Three levers on an outdoor switch are joined by a flat coupling bar. We need the pin that hangs from each lever and carries the bar.

Take the lever's underside as zero. The lever is 3 mm thick and has a 10.2 mm hole for the pin. Below it come two flat pieces, each 3 mm thick with a 12.4 mm hole: the bar and a spacer ring. At the outer levers the bar is the lower of the two. They need about 0.5 mm of free height.

The bar pushes or pulls sideways with up to 820 N, and turns 90° on the pin at each operation, 10,000 times. It must come off for service without cutting anything, yet never drop off by itself. Rain, ice, 25 years. Yearly need: 4,500.

At the outer levers the bar pulls 5 mm below the lever, so the pin is a short cantilever with 820 x 5 = 4.1 N m at its root. The 10 mm spigot there sees 4,100 / 98 = 42 MPa, which S235 carries easily.

The pin is turned from bar. Its 12 mm body forms a shoulder against the lever's underside, which sets it square. The spigot is 4 mm high and stands 1 mm above the lever, where it is welded.

Below the shoulder come 0.5 mm of play, 6 mm of bar and ring, and a 2.5 mm washer. A 3.2 mm cross hole sits just under that, 10.4 mm down, for a split pin: it can't shake loose, and it comes out for service. Another 4.5 mm of pin remains below the hole's centre. Both ends are chamfered 1 mm.

The model, in build123d:

```python
"""Lever pin."""

from build123d import *

WASHER = {6: (6.4, 12, 1.6), 8: (8.4, 16, 1.6), 10: (10.5, 20, 2), 12: (13, 24, 2.5), 20: (21, 37, 3)}  # ISO 7089
SPLIT_PIN = {12: (3.2, 2.8, 20, 3.2), 20: (5, 4.5, 32, 4)}  # ISO 1234, by the pin it secures: hole, shank, length, long leg's lead
WASHER_T = {d: row[2] for d, row in WASHER.items()}
END_PLAY = 0.5
LEAD_IN = 1
LEVER_T = 3
PIN_D, PIN_SPIGOT, PIN_PROUD = 12, 10, 1
PIN_TIP = 4.5  # beyond the split pin
BAR_T = 3
LEVER_PIN_GRIP = END_PLAY + 2 * BAR_T + WASHER_T[12]
LEVER_PIN = (LEVER_T + PIN_PROUD, LEVER_PIN_GRIP + SPLIT_PIN[12][1] / 2)
ON_FLOOR = (Align.CENTER, Align.CENTER, Align.MIN)
HANGING = (Align.CENTER, Align.CENTER, Align.MAX)


def shouldered_pin(spigot, drop):
    """It hangs from its shoulder at z = 0; the spigot is welded on its lever's far face."""
    with BuildPart() as pin:
        Cylinder(PIN_D / 2, drop + PIN_TIP, align=HANGING)
        Cylinder(PIN_SPIGOT / 2, spigot, align=ON_FLOOR)
        rims = pin.edges().filter_by(GeomType.CIRCLE).sort_by(Axis.Z)
        chamfer([rims[0], rims[-1]], LEAD_IN)
        with Locations((0, 0, -drop)):
            Cylinder(SPLIT_PIN[12][0] / 2, 2 * PIN_D, rotation=(0, 90, 0), mode=Mode.SUBTRACT)
    return pin.part


result = shouldered_pin(*LEVER_PIN)
```
